Two of these members, 130 mm to each side of the centreline, carry the pull of a lifting bail through the flooded nose of an underwater vehicle, from a bulkhead back to a frame 575 mm aft; both neighbours are 15 mm aluminium plates, with 11 mm holes at 45 mm above and below the hull's axis in the bulkhead and at 75 mm in the frame. The bail pulls with 5.4 kN upward and up to 5.4 kN aft at once, 672 mm ahead of the frame's face and 205 mm above the axis, shared by the pair. A foam block 160 mm long is bonded between them, centred 265 mm ahead of the frame and starting 10 mm above the axis. The frame carries a zinc anode. Sea water fills the space, and 24 are needed a year.

Bending is largest at the frame: each web takes 2.7 × 0.672 + 2.7 × 0.205 = 2.4 kN m. Over bolts 150 mm apart that is 16 kN, while an M10 A4-70 bolt yields at 26.

So the web is deep aft and shallow forward, 180 mm tapering to 120. I laser-cut it from 20 mm 6061-T6, since 20 mm leaves 5 mm of metal on each side of the M10 threads in its ends. Those threads are 23 mm deep, and the ends stay solid round them.

Between the ends, five triangular windows take out metal that does little. They leave 22 mm chords and four 16 mm diagonals. At the first window a chord carries about 15 kN on 22 × 20 mm, or 34 MPa, against 240 at yield. Corners of 8 mm radius keep the windows from starting cracks. The flat faces give the foam its glue area. The web stays bare, and the zinc anode protects it from the sea through its metal contact with the frame.

CAD program (CadQuery, mm):

```python
"""Nose web."""

import cadquery as cq

FORE = (1, 0, 0)
AFT = (-1, 0, 0)
G_EIGHTH, G_QUARTER = 9.73, 13.16  # pipe threads, ISO 228
PITCH = {2.5: 0.45, 3: 0.5, 4: 0.7, 5: 0.8, 6: 1, 8: 1.25, 10: 1.5, 12: 1.5, 14: 1, 16: 2, 18: 1.5, 20: 1.5, 24: 1.5, G_EIGHTH: 0.907, G_QUARTER: 1.337}
RAIL_Z = 75
PLATE = 15
END_FRAMES = (877.5, 3912.5)
BULKHEAD = (4495, 4545)
NOSE_STRUT = (END_FRAMES[1] + PLATE / 2, BULKHEAD[0])
WEB_T, WEB_HALF, WEB_BOLT_Z, WEB_CHORD, WEB_BRACE, WEB_BAYS = 20, (90, 60), (RAIL_Z, 45), 22, 16, 4  # two trusses carry the bail's pull; pairs are aft and fore


def length(span):
    return span[1] - span[0]


def tap_drill(size):
    return round(size - PITCH[size], 2 if size <= 3 else 1)


def tapped(size, depth):
    """A thread at its major diameter, with the tap drill's room and point under it."""
    r, floor = tap_drill(size) / 2, depth + 2 * PITCH[size]
    outline = [(0, 1), (size / 2, 1), (size / 2, -depth), (r, -depth), (r, -floor), (0, -floor - 0.6 * r)]
    return cq.Workplane("XZ").polyline(outline).close().revolve(360, (0, 0), (0, 1)).val()


long, land = length(NOSE_STRUT), 26


def edge(x, side, inset=0):
    return x, side * (WEB_HALF[0] + (WEB_HALF[1] - WEB_HALF[0]) * x / long - inset)


nodes = [edge(land + (long - 2 * land) * min(max(k, 0), WEB_BAYS) / WEB_BAYS, (-1) ** k, WEB_CHORD - WEB_BRACE / 2) for k in range(-1, WEB_BAYS + 2)]

web = (
    cq.Workplane("XZ", origin=(0, WEB_T / 2, 0))
    .polyline([edge(0, -1), edge(long, -1), edge(long, 1), edge(0, 1)])
    .close()
    .extrude(WEB_T)
)

for k in range(WEB_BAYS + 1):
    window = (
        cq.Workplane("XZ", origin=(0, WEB_T / 2, 0))
        .polyline(nodes[k:k + 3][::(-1) ** (k + 1)])
        .close()
        .offset2D(-WEB_BRACE / 2, "intersection")
        .extrude(WEB_T)
        .edges("|Y")
        .fillet(8)
    )
    web = web.cut(window)

thread = tapped(10, 23)
for x, z, way in zip((0, long), WEB_BOLT_Z, (AFT, FORE)):
    for side in (1, -1):
        place = cq.Plane(origin=(x, 0, side * z), xDir=(0, 1, 0), normal=way)
        web = web.cut(cq.Workplane(obj=thread.moved(place.location)))

result = web
```
